Background: each slot of a motor stator must be closed toward the bore, so that no wire can reach the turning rotor or touch the bare tooth tips.

Requirements:
- Slot length 70 mm, skewed 10° round the axis over that length.
- Opening to the bore 2.5 mm wide, from radius 53 to 54. Behind it the slot widens to 6 mm at radius 55.2 and 9.3 mm at 74.
- A 0.25 mm paper liner covers the slot's walls from one tooth tip round to the other, standing 0.1 mm off the steel and 3 mm out at each end. The closure must overlap it on both sides.
- It is drawn in endwise together with the coil, and varnished afterwards.
- 300 V bus; wire up to 155 C.
- It should take as little room from the copper as possible.
- 36 per motor, 108,000 a year.

A solid wedge would take copper room and twist less easily to follow the skew. A thin strip bent to a U does both jobs: it closes the opening with its round back and laps the liner with its legs.

I cut it from 0.25 mm PET strip on a steel-rule die and bend it hot. The bend has a 2.45 mm inner radius, so the U is 5.4 mm wide and fits inside the liner, which leaves about 5.6 mm there. Legs of 2.5 mm beyond the bend give about 5 mm of overlap on each side, a long path for a 300 V bus.

At 75 mm it reaches just past both ends of the stack and stays within the liner's cuffs. It is flexible enough to twist with the slot as it is drawn in.

155 C is severe for PET. The grade has to be proved by heat ageing in the varnish.

CAD program (build123d, mm):

```python
"""Slot wedge. It lies along Y, with its legs toward +Z, away from the motor's axis.

The origin is the bend's centre at mid-length; in the slot it sits at radius 56.9.
"""

from build123d import *

LINER_T = 0.25
WEDGE_BEND_R = 2.45
WEDGE_LEG = 2.5
WEDGE_L = 75

with BuildPart() as wedge:
    with BuildSketch(Plane.XZ):
        for radius, mode in ((WEDGE_BEND_R + LINER_T, Mode.ADD), (WEDGE_BEND_R, Mode.SUBTRACT)):
            with Locations((0, WEDGE_LEG)):
                SlotCenterToCenter(2 * WEDGE_LEG, 2 * radius, rotation=90, mode=mode)
        with Locations((0, WEDGE_LEG)):
            Rectangle(10, 10, align=(Align.CENTER, Align.MIN), mode=Mode.SUBTRACT)
    extrude(amount=WEDGE_L / 2, both=True)

result = wedge.part
```
